Rimless glasses are sold with plain display lenses that also carry the frame's load. Design the left one. The datum is the middle of its front, with x outward and y up.

- Width 49 mm within 0.5; height at least 34 mm; front radius 106 mm; no optical power.
- Two metal straps hold it, each by one M1.4 bolt in a 1.85 mm nylon sleeve that must press in. The bolts stand square to the front surface at (−20.5, 3.5) and (17.5, 11.5).
- Each strap has a 7.8 mm long flat brace that bears on the lens edge, 4 mm from the bolt and parallel to the lens axis. One faces the nose; the other faces outward and up at 45°.
- The bolts clamp with 36 N through 3 mm washers and pass on a bending moment of up to 86 N·mm.
- The mounts accept 2 to 5 mm of thickness.
- It is handled and cleaned daily.
- 10,000 of this hand a year.

Two flat braces need two straight edges, and the rest of the outline follows from them: an octagon whose nose side and upper outer side are straight, while the other six bulge by 0.2 to 0.5 mm. Corner radii of 4 to 10 mm soften it. It comes out about 49.2 mm wide and 38 mm high.

Polycarbonate is my choice because it is tough around drilled holes. At 2.4 mm, near the thin end of what the mounts accept, the lens stays light. The shell has the same thickness all over, which suits moulding to the finished outline.

The holes are drilled afterwards: square to a curved front, they lean about 11° from the mould's opening direction, each its own way. They are 1.8 mm, so the 1.85 mm sleeve grips, and 3.1 mm of plastic remains to the edge. A 0.15 mm bevel takes the sharpness off the rim.

CAD program (FreeCAD, mm):

```python
"""Left lens."""

from math import sqrt

import FreeCAD as App
import Part
from FreeCAD import Vector

LENS_W = 49
LENS_T = 2.4
SAFETY_BEVEL = 0.15
LENS_R = 106  # base curve 5
EDGE = LENS_W / 2  # from the middle to each of the two sides that carry a strap
DIAGONAL = EDGE * sqrt(2)
CORNERS = [(-EDGE, -7, 10), (-13.2, -18.7, 7), (14.8, -17.8, 4), (24.4, -6.2, 4), (24, DIAGONAL - 24, 5),
           (DIAGONAL - 19.3, 19.3, 6), (-16.6, 17.9, 8), (-EDGE, 7.8, 5)]  # x, y, radius
CROWNS = [0.2, 0.5, 0.3, 0.5, 0, 0.3, 0.3, 0]  # of the side after each corner
HOLE_IN = 4  # from the edge
NOSE_SIDE, TEMPLE_SIDE = (180, 3.5), (45, 4.3)  # the way the side faces, and the hole's place along it
LENS_HOLE = 1.8


def side(start, end, crown, inset=0):
    """One side of the rim, moved inwards by inset."""
    along = (end - start).normalize()
    out = Vector(along.y, -along.x, 0)
    if not crown:
        return Part.LineSegment(start - out * inset, end - out * inset).toShape()
    half = (end - start).Length / 2
    radius = (half**2 + crown**2) / (2 * crown)
    middle = (start + end) * 0.5 + out * crown
    centre = middle - out * radius
    points = [centre + (p - centre) * (1 - inset / radius) for p in (start, middle, end)]
    return Part.Arc(*points).toShape()


def nearest(edge, point):
    """The point of the edge nearest to the given one."""
    return edge.distToShape(Part.Vertex(point))[1][0][0]


def ball(radius):
    """A ball about the lens's centre of curvature, its poles and seam clear of the lens."""
    sphere = Part.makeSphere(radius)
    sphere.Placement = App.Placement(Vector(0, 0, -LENS_R), App.Rotation(Vector(1, 0, 0), 90))
    return sphere


points = [Vector(x, y, 0) for x, y, radius in CORNERS]
rim = list(zip(points, points[1:] + points[:1], CROWNS))

# start, middle and end of the arc that rounds each corner
rounds = []
for i, (x, y, radius) in enumerate(CORNERS):
    before, after = rim[i - 1], rim[i]
    centre = side(*before, inset=radius).distToShape(side(*after, inset=radius))[1][0][0]
    start = nearest(side(*before), centre)
    end = nearest(side(*after), centre)
    middle = centre + ((start + end) * 0.5 - centre).normalize() * radius
    rounds.append((start, middle, end))

edges = []
for i, (corner, next_corner, crown) in enumerate(rim):
    edges.append(Part.Arc(*rounds[i]).toShape())
    start, end = rounds[i][2], rounds[(i + 1) % len(rounds)][0]
    if crown:
        middle = nearest(side(corner, next_corner, crown), (start + end) * 0.5)
        edges.append(Part.Arc(start, middle, end).toShape())
    else:
        edges.append(Part.LineSegment(start, end).toShape())

outline = Part.Face(Part.Wire(edges))
outline.translate(Vector(0, 0, -EDGE))

lens = outline.extrude(Vector(0, 0, 2 * EDGE)).common(ball(LENS_R)).cut(ball(LENS_R - LENS_T))
lens = lens.Solids[0]
bevelled = [edge for face in lens.Faces if isinstance(face.Surface, Part.Sphere) for edge in face.Edges]
lens = lens.makeChamfer(SAFETY_BEVEL, bevelled)

# the holes stand square to the lens
for facing, along in (NOSE_SIDE, TEMPLE_SIDE):
    x, y = along, EDGE - HOLE_IN
    z = sqrt(LENS_R**2 - x**2 - y**2)
    normal = Vector(x, y, z).normalize()
    base = Vector(x, y, z - LENS_R) - normal * (2 * LENS_T)
    drill = Part.makeCylinder(LENS_HOLE / 2, 4 * LENS_T, base, normal)
    drill.rotate(Vector(0, 0, 0), Vector(0, 0, 1), facing - 90)
    lens = lens.cut(drill)

result = lens
Part.show(result)
```
